The upper floor of a small two-wheel robot carries live circuit boards and a camera head.

Datum: its centre; x along the axle, y to the rear.
- M3 pillars below: (±37, ±27.5).
- M3 pillars above, controller: (−23.8, −22.1), (27.7, −17), (27.7, 10.9), (−22.5, 26.1).
- M3 pillars above, video board (52 × 57, centred on −71, −3.5): x −49 and −93, y −28 and 21.
- Head: M2.5 at x 68.5 and 94.5, y −13.5 and 15.5. Its centre screw, head 4 mm, is driven from below at (81.5, 4).
- Plugs pass at (±41, 0), 11.5 × 4.4 mm, and at (46, 18), 9.4 mm round.
- Ties, 2.5 mm wide, hold leads to the rear edge at x = 33, and on top round (6, 31.5).
- The 80 g head may pull up or down with 16 N in a fall.
- Tyres turn 8 mm below, out to x = ±100; stay inside that.
- 3,000 a year.

Boards and their pillars stand all over this plate, so it should insulate. Glass-epoxy does, and a circuit-board supplier can drill and rout every opening in one setting without a special tool. I use the standard 1.6 mm laminate.

At 196 × 72 mm it carries the video board to its outer edge, yet ends 2 mm inside the tyres at each end.

Pillar holes are 3.2 mm, head holes 2.8 mm. A 6 mm hole lets a screwdriver reach the head's centre screw. Two 8 × 14 mm slots and an 11 mm hole pass the plugs, so leads can be made up beforehand. One tie goes through a hole 3.5 mm from the rear edge, the other through a pair 8 mm apart.

The slot and round hole beside the head leave 49 mm of width. There 16 N × 38.5 mm gives about 29 MPa, far below what the laminate bears.

The part in CadQuery (millimetres):

```python
"""Deck."""

import cadquery as cq

M25_CLEAR = 2.8
POST_X = 37
POST_Y = 27.5
POSTS = [(sx * POST_X, sy * POST_Y) for sx in (1, -1) for sy in (-1, 1)]
WAY, DECK_WAY_X = (8, 14, 3), 41  # a slot that passes a motor lead's XH plug
POWER_WAY, POWER_WAY_D = (46, 18), 11  # it passes the barrel plug
PCB_T = 1.6
PCB_HOLE = 3.2
DECK_L, DECK_W, DECK_R = 196, 72, 2
BOARD_AT = (-3.5, 2)
BOARD_HOLES = [(-20.3, -24.1), (31.2, -19), (31.2, 8.9), (-19, 24.1)]  # after the Arduino Uno
VIDEO_AT = (-71, -3.5)
VIDEO_HOLES = [(sx * 22, sy * 24.5) for sx in (1, -1) for sy in (-1, 1)]
PAN_AT = (81.5, 4)
PLATE_Y = -3
PLATE_HOLES = [(sx * 13, PLATE_Y + sy * 14.5) for sx, sy in ((-1, -1), (1, 1), (1, -1), (-1, 1))]
TIE_EDGE = 3.5
HEAD_TIE_X, LOOP_TIE_AT, LOOP_TIE_SPAN = 33, (6, 31.5), 8


def both(size, middle=0):
    return middle - size / 2, middle + size / 2


def shifted(places, by):
    return [(by[0] + u, by[1] + v) for u, v in places]


CONTROLLER_POSTS, VIDEO_POSTS = shifted(BOARD_HOLES, BOARD_AT), shifted(VIDEO_HOLES, VIDEO_AT)
TIE_HOLES = [(HEAD_TIE_X, DECK_W / 2 - TIE_EDGE), *[(x, LOOP_TIE_AT[1]) for x in both(LOOP_TIE_SPAN, LOOP_TIE_AT[0])]]
DECK_WAYS = [(s * DECK_WAY_X, 0) for s in (1, -1)]

way_length, way_width, way_radius = WAY
ways = (
    cq.Workplane("XY")
    .pushPoints(DECK_WAYS)
    .rect(way_length, way_width)
    .extrude(PCB_T)
    .edges("|Z")
    .fillet(way_radius)
)

result = (
    cq.Workplane("XY")
    .rect(DECK_L, DECK_W)
    .extrude(PCB_T)
    .edges("|Z")
    .fillet(DECK_R)
    .faces(">Z")
    .workplane(origin=(0, 0, 0))
    .pushPoints(POSTS + CONTROLLER_POSTS + VIDEO_POSTS + TIE_HOLES)
    .hole(PCB_HOLE)
    .pushPoints(shifted(PLATE_HOLES, PAN_AT))
    .hole(M25_CLEAR)
    .pushPoints([POWER_WAY])
    .hole(POWER_WAY_D)
    .pushPoints([PAN_AT])
    .hole(6)
    .cut(ways)
)
```
